At the top of an air actuator, a 15.96 mm shaft leaves the body through an O-ring. Something must close the O-ring's cavity and give the shaft's retaining clip a face to bear on.

Measure from the flat seat around the shaft, 25 mm across. The cavity below it is 19.2 mm across and 3.7 mm deep, and its mouth widens to 20.6 mm over the top 1.2 mm. The O-ring, 16 × 2, is already inside and must not creep into that wider part. Above sit a shim washer, 16 × 22 × 0.5, and a circlip whose underside is 1.7 mm over the seat. Both turn with the shaft.

Air at 8.4 bar pulls the shaft down with 150 N and pushes the O-ring up with about 74 N. One per actuator makes 6,000 a year.

Two diameters and a hole make this a quick part to turn from 6061-T6 bar.

The flange is 1.2 mm thick, which with the 0.5 mm washer fills the space under the circlip. It is 22 mm across, matching the washer, and rests on the land outside the cavity's 20.6 mm mouth. There 150 N over 47 mm² is about 3 MPa, which is light for aluminium.

A spigot, 19.1 mm across and 1.2 mm long, reaches down through the widened mouth. The O-ring therefore stays in the parallel part of the cavity, with 2.5 mm of height for its 2 mm cord. The spigot also centres the ring to within about 0.17 mm. The bore is 16.3 mm, so a centred shaft turns clear of it.

The model, in CadQuery:

```python
"""Support ring."""

import cadquery as cq

RING_D = 22
RING_BORE = 16.3
RING_THICK = 1.2
RING_SPIGOT_D, RING_SPIGOT = 19.1, 1.2  # keeps the O-ring below its lead-in

inner, outer, spigot, edge = RING_BORE / 2, RING_D / 2, RING_SPIGOT_D / 2, 0.2

result = (
    cq.Workplane("XZ")
    .polyline(
        [
            (inner, -RING_SPIGOT),
            (spigot - edge, -RING_SPIGOT),
            (spigot, edge - RING_SPIGOT),
            (spigot, 0),
            (outer, 0),
            (outer, RING_THICK - edge),
            (outer - edge, RING_THICK),
            (inner, RING_THICK),
        ]
    )
    .close()
    .revolve(360, (0, 0, 0), (0, 1, 0))
)
```
